Under the tail of a passenger multicopter stand two 30 mm square posts, 290 mm either side of the centreline. Design the piece that ties their feet together so they cannot sway sideways, and that catches the ground if the tail rocks. It bears on the posts' flat rear faces, where M8 bolts pass fore and aft at 32 and 72 mm above the ground. Rubber pads 6 mm thick lie under the posts and reach 60 mm to either side of each post's middle and 26 mm behind those faces. The cabin's belly hangs above: about 115 mm from the ground at the centreline, rising to over 300 mm at 500 mm out. Expect a sideways push of 0.6 kN at the ground, rain, and people's hands and shins. Three are needed a year.

A flat web against both posts, held by two bolts at each, turns them into a stiff frame. Laser-cut and folded 5052-H32 suits three a year, since it bends well and stands weather. I use 3 mm.

The web is 1,060 mm long. Its ends lie 180 mm beyond the pads and 6 mm above the ground, so they touch down after about 2° of rocking. A foot 40 mm deep is folded along the bottom with a 4 mm inside radius. It stiffens the long lower edge and rests on the pads.

The ends rise to 170 mm above the ground. A straight top at that height would hit the belly, so an arc dips to 85 mm at the centreline and leaves about 30 mm there. The top corners and the foot's two rear corners are rounded to 3 mm for hands and shins, and all cut edges are broken by 0.3 mm. Square corners and sharp edges can gash a hand or an ankle. Four 9 mm holes take the M8 bolts.

The part in CadQuery (millimetres):

```python
"""Tail stand."""

import cadquery as cq

RAIL_X = 290
STAND_HALF = 530
STAND_MID = 85
STAND_END = 170
STAND_FOOT = 40
STAND_T = 3
STAND_HORN, STAND_BOLTS, GROUND_PAD = 30, (32, 72), (120, 56, 6)
EDGE_BREAK, STAND_CORNER_R = 0.3, 3  # on cut edges and corners that a hand meets
STAND_BEND = 4
CLEAR = {3: 3.4, 4: 4.5, 5: 5.5, 6: 6.6, 8: 9, 10: 11}
SIDES = (-1, 1)
STAND_Z = GROUND_PAD[2] + STAND_T


def stand_section():
    """Section of bent sheet."""
    bend_y = STAND_T + STAND_BEND
    bend_z = STAND_Z + STAND_BEND
    return (
        cq.Workplane("YZ")
        .moveTo(STAND_FOOT, STAND_Z - STAND_T)
        .lineTo(bend_y, STAND_Z - STAND_T)
        .tangentArcPoint((0, bend_z), relative=False)
        .lineTo(0, STAND_END)
        .lineTo(STAND_T, STAND_END)
        .lineTo(STAND_T, bend_z)
        .tangentArcPoint((bend_y, STAND_Z), relative=False)
        .lineTo(STAND_FOOT, STAND_Z)
        .close()
    )


def stand_cutouts():
    """What is cut from the tail stand's web, as (x, z)."""
    return (
        cq.Workplane("XZ")
        .moveTo(STAND_HORN - STAND_HALF, STAND_END)
        .threePointArc((0, STAND_MID), (STAND_HALF - STAND_HORN, STAND_END))
        .close()
        .pushPoints([(side * RAIL_X, z) for side in SIDES for z in STAND_BOLTS])
        .circle(CLEAR[8] / 2)
    )


stand = stand_section().extrude(STAND_HALF, both=True)
stand = stand.edges("|Y").edges(">Z").fillet(STAND_CORNER_R)
stand = stand.edges("|Z").edges(">Y").fillet(STAND_CORNER_R)  # the foot's rear corners
stand = stand.cut(stand_cutouts().extrude(2 * STAND_T, both=True))
# all edges but the short ones across the sheet and the full-length ones along the bend
stand = (
    stand.edges()
    .filter(lambda e: STAND_T + 0.1 < e.Length() < 2 * STAND_HALF - 0.1)
    .chamfer(EDGE_BREAK)
)

result = stand
```
